- Walls of an outdoor inverter's box, IP65. People lift the unit by hand, so weight counts. 50,000 a year.
- Datum (mm): x forward from the box's back, y right from its middle, z up; the floor's underside is at z 46.
- Ends: aluminium back plate and front rim, 402 × 650, corners R20, facing each other at x 2 and 157.7.
- Floor (x/y): M50 glands 70/−146, 70/−76; M40 82/64, 62/132; M32 114/132; M25 117.5/−45, 117.5/−111; M12 fittings 41.5/−16, 41.5/11, 41.5/45, 41.5/72, 70/−16, 70/11, 118/−152; M6 earth bolt 70/170.
- Each side (x/z): M6 handle posts 40/376.5, 40/476.5. One handle may lift all 33.6 kg, 330 N.
- Left: 22 mm button 121/350.5; switch bush 121/265, 16 mm with flats 14.8 apart, turned with 1 N m.
- Right: hinges at x 132, z 95, 187, 293, 563, each on two M4 screws 13 apart vertically.

Every seam in these walls is a possible leak, so they are one strip with one weld. It is 2 mm 5052-H32, about 2.06 m long, cut flat by laser and wrapped round four corners. Its ends meet in the floor between the M40 glands, where 27.7 mm of sheet lies between the holes, so no gland has to seal across the weld.

Aluminium welds to both end plates and saves weight: 206.3 × 15.57 × 0.2 cm = 642 cm³, or 1.7 kg before piercing. Steel would weigh 5.0 kg.

Gland holes are 0.3 mm larger than their threads. The switch's hole has two flats 15.1 mm apart, which stop the switch body from turning with its knob.

At the hinges, eight 5.4 mm holes take closed press-in nuts. The sheet itself would hold fewer than three turns of M4, and a thread cut through it would let water in. The band is powder-coated after welding. Masks keep the metal bare where the earth bolt's toothed washer, the handle posts and the button make contact, as paint there would break their earth connection.

The part in CadQuery (millimetres):

```python
"""Box band."""

import cadquery as cq


def row(middle, pitch, count):
    return [middle + pitch * (k - (count - 1) / 2) for k in range(count)]


def grid(across, up):
    return [(a, b) for b in up for a in across]


def grown(span, by):
    return span[0] - by, span[1] + by, span[2] - by, span[3] + by


def around(spots, pattern):
    return [(a + da, b + db) for a, b in spots for da, db in pattern]


CLEAR = {3: 3.4, 4: 4.5, 5: 5.5, 6: 6.6, 8: 9, 10: 11}
CLINCH_HOLE = {4: 5.4, 5: 6.4}
PLAIN = {3: (3.2, 7, 0.5), 5: (5.3, 10, 1), 6: (6.4, 12, 1.6)}  # ISO 7089 washers
BOX_W, BOX_BOTTOM, BOX_TOP, BOX_R = 402, 46, 696, 20
BOX = (-BOX_W / 2, BOX_W / 2, BOX_BOTTOM, BOX_TOP)
BOX_T = 2
FRONT_X = 165
DOOR_T = 1.5
DIMPLE_DEPTH = 2.8
DOOR_INSIDE_X = FRONT_X - DOOR_T
RIM_X = DOOR_INSIDE_X - DIMPLE_DEPTH - PLAIN[5][2]
HINGE_Z = (563, 293, 187, 95)
HINGE_X = 144
HINGE_SCREW_OFF = 12
HINGE_SCREW_PITCH = 13
HINGE_SCREWS = around(grid([HINGE_X - HINGE_SCREW_OFF], HINGE_Z), grid([0], row(0, HINGE_SCREW_PITCH, 2)))
HANDLE_X = 40
HANDLE_Z = 426.5
HANDLE_SPAN = 100
POST_Z = row(HANDLE_Z, HANDLE_SPAN, 2)
SWITCH_X, BUTTON_Z, KNOB_Z = 121, 350.5, 265
BUTTON_HOLE = 22.4
BUSH_D = 16
BUSH_FLATS = 14.8
BATTERY_GLAND, BATTERY_GLANDS = (50, 60, 46, 45), [(70, -146), (70, -76)]
AC_GLAND, AC_GLANDS = (40, 48, 45, 37), [(82, 64), (62, 132)]  # load, grid
GENERATOR_GLAND, GENERATOR_GLANDS = (32, 36, 37, 29), [(114, 132)]
DATA_GLAND, DATA_GLANDS = (25, 29, 37, 24), [(117.5, -45), (117.5, -111)]  # an RJ45 plug passes each, and its slit insert seals five leads
GLAND_PLAY = 0.3
PV_MINUS = [(41.5, -16), (70, -16), (41.5, 45)]  # two strings of tracker 1, one of tracker 2
PV_PLUS = around(PV_MINUS, [(0, 27)])
PV_THREAD = 12
BREATHER = (118, -152)
EARTH_BOLT = (70, 170)
FLOOR_HOLES = [([EARTH_BOLT], CLEAR[6])] + [(spots, thread + GLAND_PLAY) for spots, thread in (  # gland holes M50, M40, M32, M25 and M12
    (BATTERY_GLANDS, BATTERY_GLAND[0]), (AC_GLANDS, AC_GLAND[0]), (GENERATOR_GLANDS, GENERATOR_GLAND[0]), (DATA_GLANDS, DATA_GLAND[0]), (PV_PLUS + PV_MINUS + [BREATHER], PV_THREAD))]


def panel(span, radius):
    left, right, bottom, top = span
    return (
        cq.Workplane("YZ", origin=(BOX_T, 0, 0))
        .center((left + right) / 2, (bottom + top) / 2)
        .rect(right - left, top - bottom)
        .extrude(RIM_X - 2 * BOX_T)
        .edges("|X")
        .fillet(radius)
    )


def discs(plane, spots, d, depth):
    return plane.pushPoints(spots).circle(d / 2).extrude(depth)


def flatted(d, flats):
    return cq.Sketch().circle(d / 2).rect(flats, 2 * d, mode="i")


band = panel(BOX, BOX_R).cut(panel(grown(BOX, -BOX_T), BOX_R - BOX_T))

for spots, d in FLOOR_HOLES:
    band = band.cut(discs(cq.Workplane("XY", origin=(0, 0, BOX_BOTTOM)), spots, d, BOX_T))

# switch side
band = (
    band.cut(discs(cq.Workplane("XZ"), grid([HANDLE_X], POST_Z), CLEAR[6], BOX_W / 2))
    .cut(discs(cq.Workplane("XZ"), [(SWITCH_X, BUTTON_Z)], BUTTON_HOLE, BOX_W / 2))
    .cut(
        cq.Workplane("XZ", origin=(SWITCH_X, 0, KNOB_Z))
        .placeSketch(flatted(BUSH_D + GLAND_PLAY, BUSH_FLATS + GLAND_PLAY))
        .extrude(BOX_W / 2)
    )
)

# hinge side
band = (
    band.cut(discs(cq.Workplane("XZ"), grid([HANDLE_X], POST_Z), CLEAR[6], -BOX_W / 2))
    .cut(discs(cq.Workplane("XZ"), HINGE_SCREWS, CLINCH_HOLE[4], -BOX_W / 2))
)

result = band
```
